- One of four uprights at the rounded corners of a laboratory cart's cabinet.
- Datum: the centre of the corner's 80 mm outer radius, at the floor plate's top.
- Floor plate below and deck 642 mm above; each is held by two M8 screws, 63 mm from the datum axis at 20° and 70°.
- Two horizontal 40 x 40 mm rails per level end square against the post, their middles 52 mm from the datum axis. Their tops are at 280 and 622 mm now, but the levels must stay adjustable.
- Two 2 mm panels start at the ends of the arc, after a seam of 0.5 mm, and lie flush with it. Each has M5 screws 10 mm from the arc's end, at 52, 297 and 542 mm.
- Load: about 500 N along the post.
- Wiped with disinfectant; visible.
- 160 a year.

The round corner, the panels' seats and the rails' adjustable fixing all run along the post's whole length, so an extruded section can carry them. At 160 posts, about 100 m of profile a year, one die replaces a frame with separate corner covers and panel strips.

- The outside is a quarter circle of 80 mm radius that continues the plates' corners.
- A fin 6 mm thick and 20 mm long leaves each end of the arc, set back 2 mm. The panel lies on it and ends flush; 6 mm holds a full M5 thread.
- A slot for sliding nuts faces each rail at 52 mm, so a rail can be set at any height.
- Two round cores at 63 mm radius are tapped M8, 16 mm deep, at both ends. No brackets are needed at deck or floor.
- The middle is hollow with walls of about 3 mm. More than 1,000 mm² remains, so 500 N gives under 1 N/mm².

The bars are sawn, tapped and powder coated, with the threads masked.

The part in CadQuery (millimetres):

```python
"""Corner post. Its z counts from the ground: the floor plate's top, the datum, is at z = 320."""

import math
import cadquery as cq

CORNER = 80
DECK_Z = 970
DECK_T = 8
FLOOR_T = 8
BASE_H = 312
POST_Z = (BASE_H + FLOOR_T, DECK_Z - DECK_T)
PANEL_T, FIN_T, FIN_L, PROFILE, POST_CORE_R, POST_CORE_ANGLES = 2, 6, 20, 40, 63, (20, 70)
RAIL_R = CORNER - PANEL_T - FIN_T - PROFILE / 2  # from a post's centre to the middle of the rails
PANEL_SCREW_Z = (372, 617, 862)
PANEL_EDGE = 10
ANGLE_W = 36
LIP = 4.5


def polar(r, angle):
    return r * math.cos(math.radians(angle)), r * math.sin(math.radians(angle))


def level(z):
    return cq.Workplane("XY", origin=(0, 0, z))


def slots():
    """The 8 slots of a 40 profile, one for each rail."""
    half = [(4, 1), (4, -LIP), (10, -LIP), (10, -7), (4.5, -12.25)]
    points = half + [(-x, y) for x, y in half[::-1]]
    return (
        level(POST_Z[0])
        .polyline([(RAIL_R + x, -y) for x, y in points]).close()
        .polyline([(-y, RAIL_R + x) for x, y in points]).close()
        .extrude(LENGTH)
    )


LENGTH = POST_Z[1] - POST_Z[0]
inside = RAIL_R - ANGLE_W / 2
cores, face = [polar(POST_CORE_R, a) for a in POST_CORE_ANGLES], CORNER - PANEL_T

void = (
    level(POST_Z[0])
    .circle(CORNER - 3).circle(inside + 3).extrude(LENGTH)
    .intersect(level(POST_Z[0]).rect(CORNER - 15.5, CORNER - 15.5, centered=False).extrude(LENGTH).translate((15.5, 15.5, 0)))
    .cut(level(POST_Z[0]).pushPoints(cores).circle(7.5).extrude(LENGTH))
)

# A quarter ring with a slot for each rail and a fin for each panel
post = (
    level(POST_Z[0])
    .moveTo(inside, 0)
    .lineTo(face - FIN_T, 0)
    .lineTo(face - FIN_T, -FIN_L)
    .lineTo(face, -FIN_L)
    .lineTo(face, 0)
    .lineTo(CORNER, 0)
    .threePointArc(polar(CORNER, 45), (0, CORNER))
    .lineTo(0, face)
    .lineTo(-FIN_L, face)
    .lineTo(-FIN_L, face - FIN_T)
    .lineTo(0, face - FIN_T)
    .lineTo(0, inside)
    .threePointArc(polar(inside, 45), (inside, 0))
    .close()
    .extrude(LENGTH)
    .cut(slots())
    .cut(void)
    .cut(
        level(POST_Z[0])
        .pushPoints([(71.5, 7.75), (7.75, 71.5), (RAIL_R - 13.5, 7.75), (7.75, RAIL_R - 13.5)])
        .circle(2)
        .extrude(LENGTH)
    )
    .cut(level(POST_Z[0]).pushPoints(cores).circle(3.4).extrude(LENGTH))
)

# Threads into the ends of the open cores
post = (
    post
    .copyWorkplane(level(POST_Z[1])).pushPoints(cores).circle(8 / 2).cutBlind(-16)
    .copyWorkplane(level(POST_Z[0])).pushPoints(cores).circle(8 / 2).cutBlind(16)
)

# Threads through the fins
panel_screws = [(-PANEL_EDGE, z) for z in PANEL_SCREW_Z]
result = (
    post
    .copyWorkplane(cq.Workplane("YZ", origin=(face, 0, 0))).pushPoints(panel_screws).circle(5 / 2).cutBlind(-FIN_T)
    .copyWorkplane(cq.Workplane("XZ", origin=(0, face, 0))).pushPoints(panel_screws).circle(5 / 2).cutBlind(FIN_T)
)
```
